Design the swinging arm of a skateboard truck. Datum: middle of the axle, x along it, z parallel to the steering bolt and away from the deck.

- Axle: steel, 7.94 x 209 mm, knurled from 25 to 60 mm out on each arm; it must neither turn nor slide. Each end needs 24 mm for bearings, two 0.8 washers and a 6.5 nut.
- Bolt: 9.525 mm, at y -18.5. Rubber bushings 24.5 across bear at z -20 and -17. A 22.2 mm washer lies at z -9 to -6, and the 15.2 mm head tops out at z -2.2.
- Pivot: 10.5 mm ball centred at y 22.1, z -34.4, in a cup opening 39° from z toward -y.

At full steer the bolt lies 21° off z. The top slides on rails and must cover the bolt head by 3 mm, square to the deck (19° off z). Landing: 1,000 N a wheel, 84 mm out. Slide: 1,000 N endways. 100,000 a year, at low cost and weight.

Arms, ring and pivot point three ways, which suits a casting: A356 aluminium, gravity die cast round the axle and treated to T6. Casting avoids a bore 143 mm long and locks the aluminium into the axle's knurl.

The ends are faced 143 mm apart, leaving 33 mm of axle free. A shallow relief, 9.6 across, keeps the facing cutter off the steel. The arms are about 18 mm thick and taper to 15.5 at the ends. At 46 mm out a landing gives 1,000 x 38 / 570, about 67 MPa, even without the axle's help.

The ring has a 3 mm web between two 25.2 mm seats. Its 15 mm hole clears the tipped bolt by about 1.7. A recess sinks the bolt head below the crest and flares sideways for the washer. Its rear wall would be only about 1.4 mm thick over the axle, too thin to fill, so an oval window bares the steel there.

The pivot's stem swells from 10.5 to 16 mm and blends into the body.

The model, in CadQuery:

```python
"""Hanger. Cast round the axle."""

import math
import cadquery as cq

SEAT_Y, SEAT_Z, KING_TILT = -15, 24, 19  # from the middle of the baseplate's deck face: middle of the seat of the kingpin (the steering bolt), and the kingpin's lean
SOCKET_Y, SOCKET_Z, PIVOT_TILT = 22, 17.5, 20  # from the same point: mouth of the pivot socket, and the pivot's lean
AXLE_OFFSET, AXLE_RISE = 18.5, 36  # from the kingpin seat, across and along the kingpin
HANGER_W, END_R, RIM_R, STEM_ROOT_R = 143, 0.8, 0.8, 3
BEAM = [
    (0, 0.5, 1, 8.5, -35, -18.3, 4.2, 16.5, -17.5, 3.5),
    (6, 0.5, 1, 8.5, -33.5, -18.3, 4.2, 16, -17.5, 3.5),
    (11, 0.5, 1, 8.5, -30.5, -18.6, 4, 14, -14.5, 3.5),
    (14.5, 0.5, 1, 8.5, -25.5, -19, 4, 13, -12.5, 3.5),
    (18, 0.5, 1, 8.5, -19.5, -17, 3.5, 12, -11.5, 3.5),
    (23, 0.5, 1, 8.5, -14, -11.5, 3.5, 11, -10, 3.5),
    (30, 0.5, 1, 8.5, -11, -6.5, 3.5, 10.5, -8, 3.5),
    (38, 0.5, 1, 8.5, -9.5, -4, 4, 10, -6, 4),
    (46, 0, 0.7, 8.7, -9.2, -2.5, 5, 9.5, -3, 5),
    (51, 0, 0.5, 8.8, -9.1, -1, 7, 9.1, -1, 7),
    (55, 0, 0.1, 9.1, -9.2, -0.1, 9.1, 9.2, -0.1, 9.1),
    (63, 0, 0.1, 8.7, -8.8, -0.1, 8.7, 8.8, -0.1, 8.7),
    (HANGER_W / 2, 0, 0.1, 7.7, -7.8, -0.1, 7.7, 7.8, -0.1, 7.7),
]
FRONT_FLANK_R = 30
BELLY_R, REAR_FLANK_R = -140, 1000  # the underside bulges, so that the lower seat has its wall all round
WEB_LOW, WEB_HIGH, RING_HOLE = 16, 19, 15  # web between the bushing seats
SEAT_D, SEAT_DRAFT, SEAT_R = 25.2, 5, 0.5  # takes bushings of up to 25
RECESS = [(WEB_HIGH, SEAT_D, SEAT_D, 2), (21.3, 25.5, 25.4, 2), (21.5, 28, 25.5, 2), (22.5, 33, 25.6, 2.2), (29, 35, 25.9, 2.6),
          (36, 37.5, 26.3, 2.9), (41, 39, 27.2, 4.2), (48, 40, 30, 5)]
WINDOW_W, WINDOW_H = 15, 5  # oval that bares the axle, where the wall over it would be too thin to fill
PIVOT_D, PIVOT_DEPTH = 10.5, 5.5  # the pivot's ball end, and its centre under the socket's mouth
RELIEF_D, RELIEF_DEPTH = 9.6, 0.4  # cast in each end round the axle, so that the facing cutter stays clear of it
STEM_D, STEM_NECK, STEM_FLARE, STEM_L, STEM_BLEND_R = 16, 1.5, 10, 22, 8
AXLE_L = 209
AXLE_D = 7.94
RING = cq.Vector(0, -AXLE_OFFSET, -AXLE_RISE)
STEM = (
    cq.Location(RING)
    * cq.Location((0, 0, 0), (1, 0, 0), KING_TILT)
    * cq.Location((0, SOCKET_Y - SEAT_Y, SOCKET_Z - SEAT_Z), (1, 0, 0), PIVOT_TILT)
)  # both as the hanger sees them


def faired(rows):
    """Twice as many rows, on the cubic B-spline that these span."""
    blend = lambda weights, near: [sum(w * v for w, v in zip(weights, column)) / sum(weights) for column in zip(*near)]
    out = [rows[0], blend((25, 22, 1), rows[:3])]
    for k in range(1, len(rows) - 1):
        out.append(blend((1, 4, 1), rows[k - 1:k + 2]))
        out.append(blend((1, 23, 23, 1), rows[k - 1:k + 3]) if k < len(rows) - 2 else blend((1, 22, 25), rows[-3:]))
    return out + [rows[-1]]


def smooth_wire(points):
    edge = cq.Edge.makeSpline(points, periodic=True, parameters=list(range(len(points) + 1)))
    return cq.Wire.assembleEdges([edge])


def beam_rows():
    return faired([(-x, *rest) for x, *rest in BEAM[:0:-1]] + BEAM)


def beam_section(x, crest_y, crest_z, crest_r, front_y, front_z, front_r, rear_y, rear_z, rear_r):
    """Three circles, joined by tangent flanks; a flank of negative radius bulges."""
    crest = cq.Vector(crest_y, crest_z), crest_r
    front = cq.Vector(front_y + front_r, front_z), front_r
    rear = cq.Vector(rear_y - rear_r, rear_z), rear_r
    top = at = cq.Vector(crest_y, crest_z + crest_r)
    way, arcs = cq.Vector(-1, 0), []
    for (a, r), (b, s), flank in ((crest, front, FRONT_FLANK_R), (front, rear, BELLY_R), (rear, crest, REAR_FLANK_R)):
        d = (b - a).Length
        angle = math.acos((d ** 2 + (flank + r) ** 2 - (flank + s) ** 2) / (2 * d * (flank + r)))
        heading = math.atan2(b.y - a.y, b.x - a.x) - angle
        hub = a + cq.Vector(math.cos(heading), math.sin(heading)) * (flank + r)
        for centre, radius in ((a, r), (b, s)):
            arcs.append(cq.Edge.makeTangentArc(at, way, centre + (hub - centre) * (radius / (flank + radius))))
            at, way = arcs[-1].endPoint(), arcs[-1].tangentAt(1)
    outline = cq.Wire.assembleEdges([*arcs, cq.Edge.makeTangentArc(at, way, top)])
    return smooth_wire([cq.Vector(x, p.x, p.y) for p in outline.positions([k / 44 for k in range(44)])])


def recess_section(z, width, length, n):
    points = []
    for a in range(0, 360, 15):
        x, y = math.sin(math.radians(a)), -math.cos(math.radians(a))
        size = (abs(2 * x / width) ** n + abs(2 * y / length) ** n) ** (1 / n)
        points.append(RING + cq.Vector(x / size, y / size, z))
    return smooth_wire(points)


def largest_face(body):
    return max(body.faces().vals(), key=lambda f: f.Area())


def hanger_body():
    """The hanger's outer shape, before the axle takes its room."""
    body = cq.Workplane(obj=cq.Solid.makeLoft([beam_section(*row) for row in beam_rows()]))
    body = body.faces("|X").edges().fillet(END_R)

    tip, equator = (0, -PIVOT_DEPTH - PIVOT_D / 2), (PIVOT_D / 2, -PIVOT_DEPTH)
    ball_mid = (PIVOT_D / 2 * math.sqrt(0.5), -PIVOT_DEPTH - PIVOT_D / 2 * math.sqrt(0.5))
    profile = (
        cq.Sketch()
        .segment(equator, (PIVOT_D / 2, STEM_NECK))
        .segment((PIVOT_D / 2, STEM_NECK), (STEM_D / 2, STEM_FLARE))
        .segment((STEM_D / 2, STEM_FLARE), (STEM_D / 2, STEM_L))
        .segment((STEM_D / 2, STEM_L), (0, STEM_L))
        .segment((0, STEM_L), tip)
        .arc(tip, ball_mid, equator)
        .assemble()
        .vertices(cq.selectors.BoxSelector((0, 0, -1), (STEM_D, STEM_FLARE + 1, 1)))
        .fillet(STEM_BLEND_R)
        .reset()
    )
    stem = (
        cq.Workplane(cq.Plane(STEM * cq.Location((0, 0, 0), (1, 0, 0), 90)))
        .placeSketch(profile)
        .revolve(360, (0, 0, 0), (0, 1, 0))
    )
    body = body.union(stem)
    root = largest_face(body).innerWires()[0]
    body = body.newObject(root.Edges()).fillet(STEM_ROOT_R)

    recess = cq.Solid.makeLoft([recess_section(*row) for row in faired(faired(RECESS))])
    body = body.cut(cq.Workplane(obj=recess))
    rim = max(largest_face(body).innerWires(), key=lambda w: w.Center().z)
    body = body.newObject(rim.Edges()).fillet(RIM_R)

    draft = math.tan(math.radians(SEAT_DRAFT))
    seat = cq.Workplane(
        obj=cq.Solid.makeCone(SEAT_D / 2 + 5 * draft, SEAT_D / 2, 5, pnt=RING + cq.Vector(0, 0, WEB_LOW - 5))
    ).edges(">Z").fillet(SEAT_R)
    web = WEB_HIGH - WEB_LOW
    ring_hole = cq.Workplane(
        obj=cq.Solid.makeCone(RING_HOLE / 2, RING_HOLE / 2 + web * draft, web, pnt=RING + cq.Vector(0, 0, WEB_LOW))
    )
    return body.cut(seat).cut(ring_hole)


hanger = hanger_body()
hanger = hanger.cut(cq.Workplane("XZ").ellipse(WINDOW_W / 2, WINDOW_H / 2).extrude(AXLE_OFFSET))
for side in (1, -1):
    relief = (
        cq.Workplane("YZ", origin=(side * (HANGER_W / 2 - RELIEF_DEPTH), 0, 0))
        .circle(RELIEF_D / 2)
        .extrude(side * 2 * RELIEF_DEPTH)
    )
    hanger = hanger.cut(relief)
hanger = hanger.cut(cq.Workplane("YZ", origin=(-AXLE_L / 2, 0, 0)).circle(AXLE_D / 2).extrude(AXLE_L))

result = hanger
```
